Two driven wheels a year each need a hub that holds a stretched-on rubber tyre, 16 mm wide with a 58.7 mm bore, and is itself turned from inside by three planet gears of 33 teeth, module 0.7 and profile shift -0.3, set 15.75 mm from the axis. Outward from the planets' inner faces, the planets reach 6.5 mm, a fixed steel plate of 20.3 mm radius lies at 6.7 to 8.7, the tyre's middle is at 9 and a fixed leg stands at 19; on the inner side a fixed round shield of 28.9 mm radius ends at -0.5, in a groove that reaches out to 31.3 mm radius and back to -2. The hub runs on a fixed 4 mm axle, through a bronze bush 8 mm across and 8 long, under 26 N, or 80 N over a bump, with up to 0.6 N m, and floor dust must stay out of the gears.

The planets fix the ring gear: 33 + 2 × 15.75/0.7 = 78 internal teeth. Cutting them would need a special tool for two pieces, so the hub is printed in resin. The ring faces up, and no support touches a tooth.

It is a cup. The teeth run 9 mm deep to a 2.5 mm web, which clears the steel plate by 0.3 mm. About 2 mm of wall remains between tooth roots and tyre seat. Six ribs stiffen the web's outer side, and a central boss holds the bush against a shoulder.

The tyre seat is 60 mm across, so the 58.7 mm tyre grips by stretch. Lips 0.8 mm high keep it from walking off sideways, and 24 low ribs keep it from slipping round. A 1.5 mm skirt runs round the fixed shield with a 0.4 mm gap; filled with grease, it keeps dust out without rubbing.

CAD program (CadQuery, mm):

```python
"""Wheel hub. A cup with the ring gear inside; the teeth begin at z = 0, behind the skirt. Lips and ribs hold the tyre."""

import math
import cadquery as cq

GLUE = 0.06
TYRE_W = 16
TRACK = 258
MODULE = 0.7
RING_TEETH = 78
SHIFT = 0.3
ADDENDUM = 0.9
RING_BACKLASH = 0.12
LEG_X = 139
GEAR_X = 120
WEB_X = 129
SHIELD_R, SEAL_GAP, SKIRT_L = 28.9, 0.4, 1.5  # the hub's skirt runs round the fixed shield: a labyrinth, packed with grease
TYRE_LIP, TYRE_RIBS = 0.8, 24
HUB_D = 60
BUSH = (4, 8, 8)


def spun(points):
    """A body of revolution about z from its (radius, height) outline."""
    return cq.Workplane("XZ").polyline(points).close().revolve(360, (0, 0, 0), (0, 1, 0))


def gear_outline(teeth, shift, thinner, dedendum, addendum):
    """Involute teeth of 20 degrees, one centred on +x."""
    pressure, pitch_r = math.radians(20), MODULE * teeth / 2
    base_r = pitch_r * math.cos(pressure)
    root_r, tip_r = pitch_r + MODULE * (shift - dedendum), pitch_r + MODULE * (shift + addendum)
    mid_r = (root_r + tip_r) / 2
    thickness = MODULE * (math.pi / 2 + 2 * shift * math.tan(pressure)) - thinner

    def involute(angle):
        return math.tan(angle) - angle

    def point(r, way, k):
        half = thickness / (2 * pitch_r) + involute(pressure) - involute(math.acos(base_r / r))
        angle = 2 * math.pi * k / teeth + way * half
        return r * math.cos(angle), r * math.sin(angle)

    outline = cq.Workplane("XY").moveTo(*point(root_r, -1, 0))
    for k in range(teeth):
        if k > 0:
            outline = outline.lineTo(*point(root_r, -1, k))
        outline = (
            outline.threePointArc(point(mid_r, -1, k), point(tip_r, -1, k))
            .lineTo(*point(tip_r, 1, k))
            .threePointArc(point(mid_r, 1, k), point(root_r, 1, k))
        )
    return outline.close()


web, rim, boss = WEB_X - GEAR_X, TRACK / 2 + TYRE_W / 2 - GEAR_X, LEG_X - 0.4 - GEAR_X
bush_r, bush_end, seat_r, lip_r = (BUSH[1] + GLUE) / 2, web + BUSH[2], HUB_D / 2, HUB_D / 2 + TYRE_LIP

hub = spun([
    (SHIELD_R + SEAL_GAP, 0), (SHIELD_R + SEAL_GAP, -SKIRT_L), (lip_r, -SKIRT_L), (lip_r, rim - TYRE_W),
    (seat_r, rim - TYRE_W), (seat_r, rim), (lip_r, rim), (seat_r, rim + 1), (seat_r - 2, rim + 1),
    (seat_r - 2, web + 2.5), (7, web + 2.5), (7, boss), (2.4, boss), (2.4, bush_end), (bush_r, bush_end),
    (bush_r, web + 0.4), (bush_r + 0.4, web), (20, web), (20, 0),
])
ring_gear = gear_outline(RING_TEETH, -SHIFT, -RING_BACKLASH, ADDENDUM, 1.25).extrude(web)
tyre_ribs = (
    cq.Workplane("XY", origin=(0, 0, rim - TYRE_W))
    .polarArray(seat_r, 0, 360, TYRE_RIBS)
    .rect(0.6, 1)
    .extrude(TYRE_W)
)
spokes = (
    cq.Workplane("XY", origin=(0, 0, web + 2))
    .polarArray(HUB_D / 4 + 2.5, 0, 360, 6)
    .rect(HUB_D / 2 - 7.5, 2)
    .extrude(rim - web - 3)
)

result = hub.cut(ring_gear).union(tyre_ribs).union(spokes)
```
